In a camera gimbal, two motor housings each hang from the end of an arm. The part wanted closes the back of a housing and also holds it to its arm.

Origin: motor axis, at the housing's rear face; y points along the arm. The housing is 50 mm across, with four M3 threads on a 44.5 mm circle, at 45° to y. The arm's face lies in the same plane. It is 28 mm wide and begins at y 26, with M4 threads at (±9, 33) and a 7 mm cable hole at y 44. Up to seven looms of 1.3 to 1.6 mm run from that hole into the housing, some of them on through the motor's hollow shaft, and must be covered.

The camera overhangs the housing. In a 3 g landing this bends the joint between housing and arm with 8 N m. Make 120 a year.

Since housing and arm share one plane, a single flat piece can lie across both. It is milled from 6061: a 50 mm disc with a tongue 28 mm wide that reaches y 52, all 5 mm thick.

From the inside, a round pocket and a channel 7 mm wide are cut 3.5 mm deep. The looms lie there in two layers, under a 1.5 mm floor.

The tongue's M4 screws are countersunk. The disc's M3 screws stand only 2.75 mm from its edge, too near for countersinks, so they get plain holes and socket heads.

The weakest section is at the M4 screws, where holes and channel leave about 12 mm of the width. There 8 N m / (12 x 5² / 6) = 160 MPa, against some 240 MPa at yield. This is why the cap is not thinner. Radii of 4.2 mm join disc and tongue.

CAD program (build123d, mm):

```python
"""Motor cap. Closes the roll or tilt housing (at z = 0) and bolts it to its arm by the tongue, which points along +y."""

from math import cos, radians, sin
from build123d import *

JOINT_D = 50
JOINT_PCD = 44.5
CAP_T, CAP_W, CAP_L, CAP_SCREW, CAP_WAY = 5, 28, 52, (33, 9), 44
CLEAR = {2: 2.4, 2.5: 2.9, 3: 3.4, 4: 4.5, 5: 5.5}
UP = (0, 0, 1)
DOWN = (0, 0, -1)
UNDER_FACE = (Align.CENTER, Align.CENTER, Align.MAX)
CUT = Mode.SUBTRACT


def at(point, way=UP):
    """A place whose z points along way: out of the work, for a hole or a screw."""
    return Location(Plane(origin=point, z_dir=way))


def level(z, points, way=UP):
    return [at((x, y, z), way) for x, y in points]


def swung(x, y, angle):
    return x * cos(radians(angle)) - y * sin(radians(angle)), x * sin(radians(angle)) + y * cos(radians(angle))


def ring(pcd, count=4, start=45):
    return [swung(pcd / 2, 0, start + 360 * k / count) for k in range(count)]


def drill(places, d, depth):
    with Locations(*places):
        Cylinder(d / 2, depth, align=UNDER_FACE, mode=CUT)


def sink(places, m, depth):
    """A clearance hole for an ISO 10642 head."""
    drill(places, CLEAR[m], depth)
    with Locations(*places):
        Cone(CLEAR[m] / 2, 1.12 * m, 1.12 * m - CLEAR[m] / 2, align=UNDER_FACE, mode=CUT)


y, x = CAP_SCREW
with BuildPart() as cap:
    with BuildSketch() as plan:
        Circle(JOINT_D / 2)
        RectangleRounded(CAP_W, CAP_L, 4, align=(Align.CENTER, Align.MIN))
        fillet([v for v in plan.vertices() if 15 < v.Y < JOINT_D / 2], 4.2)
    extrude(amount=-CAP_T)
    chamfer(cap.edges().group_by(Axis.Z)[0], 0.4)
    with BuildSketch():
        Circle(17.5)
        with Locations((0, CAP_WAY / 2)):
            SlotCenterToCenter(CAP_WAY, 7, rotation=90)  # cable way
    extrude(amount=-3.5, mode=CUT)
    drill(level(-CAP_T, ring(JOINT_PCD), DOWN), CLEAR[3], CAP_T)
    sink(level(-CAP_T, [(-x, y), (x, y)], DOWN), 4, CAP_T)

result = cap.part
```
